With a screwdriver on this stem, a fitter shuts one supply of a mixing valve or frees its check poppet. The stem works in a nut whose outer face is the datum: a 10 mm bore with a 9.5 × 1.5 O-ring runs 5.2 mm in, then an M12 × 1 thread from 7.2 to 16.7 mm. Shut, the stem stands 6.4 mm out and presses on the poppet's back 23.2 mm inside the datum; open, it has moved 6.4 mm outward and must go no further, even at 8.6 bar. It also guides the poppet's 4.9 mm pin, 15 mm long, with a light 4.6 mm spring beyond it that needs 7 mm when shut. Expect 5 N·m on the driver and water at 82 °C; two go in each valve, 8,000 a year.

It must not blow out, so the stem goes into the nut from inside. Its M12 × 1 thread, 7 mm long, is larger than the 9.9 mm shank and meets the step in the nut after 6.4 mm of travel. Water pressure pushes outward with only about 68 N. About 5 mm of thread is engaged at either end of the travel.

The stem is turned from phosphor bronze bar, 29.6 mm long: 23.2 mm inside the nut's face and 6.4 mm out. A 5 mm bore, 22 mm deep, takes the 15 mm pin and the spring's 7 mm.

A torque of 5 N·m gives about 5 / (0.2 × 0.012) = 2.1 kN. The tube left round the bore has 57 mm², so it carries 36 MPa. The screwdriver slot is 1.5 mm wide and 2.5 mm deep, and stays clear of the O-ring when the stem is shut.

CAD program (CadQuery, mm):

```python
"""Stem. z = 0 is the inner end, which presses on the poppet, and +z points out to the slot; shut, the nut's outer face is at z = 23.2."""

import cadquery as cq

STEM_THREAD = (12, 1)
EDGE = 0.4
BONNET_S = 18.8
SEAT_S = -2
NUT_H = 7.4
NUT_WEB = 5.2
STEM_D = 10
STEM_SHUT = 6.4
STEM_TRAVEL = 6.4
SLOT_W = 1.5
SLOT_DEEP = 2.5
STEM_HEAD, STEM_BORE, STEM_DEEP, STEM_PLAY = 7, 5, 22, 0.1
DISC_T = 2
POPPET_T = 3
FACE_S = BONNET_S + NUT_H
POPPET_S = SEAT_S + DISC_T
STEM_L = FACE_S + STEM_SHUT - POPPET_S - POPPET_T
HEAD_Z = STEM_L - STEM_SHUT - STEM_TRAVEL - NUT_WEB


def thread_start(thread, z, way):
    """The chamfer, down to the root, at the end z of a male thread that runs on that way."""
    return [(thread[0] / 2 - 0.7 * thread[1], z), (thread[0] / 2, z + way * 0.7 * thread[1])][::way]


SHANK_R = (STEM_D - STEM_PLAY) / 2
STEM_OUTSIDE = [(SHANK_R - EDGE, 0), (SHANK_R, EDGE), (SHANK_R, HEAD_Z - STEM_HEAD), *thread_start(STEM_THREAD, HEAD_Z - STEM_HEAD, 1),
                (STEM_THREAD[0] / 2, HEAD_Z), (SHANK_R, HEAD_Z), (SHANK_R, STEM_L - 1.5 * EDGE), (SHANK_R - EDGE, STEM_L)]

stem = (
    cq.Workplane("XZ")
    .polyline([(0, 0), *STEM_OUTSIDE, (0, STEM_L)])
    .close()
    .revolve(360, (0, 0, 0), (0, 1, 0))
)
bore = cq.Workplane("XY").circle(STEM_BORE / 2).extrude(STEM_DEEP)
slot = cq.Workplane("XY", origin=(0, 0, STEM_L)).box(2 * STEM_D, SLOT_W, 2 * SLOT_DEEP)

result = stem.cut(bore).cut(slot)
```
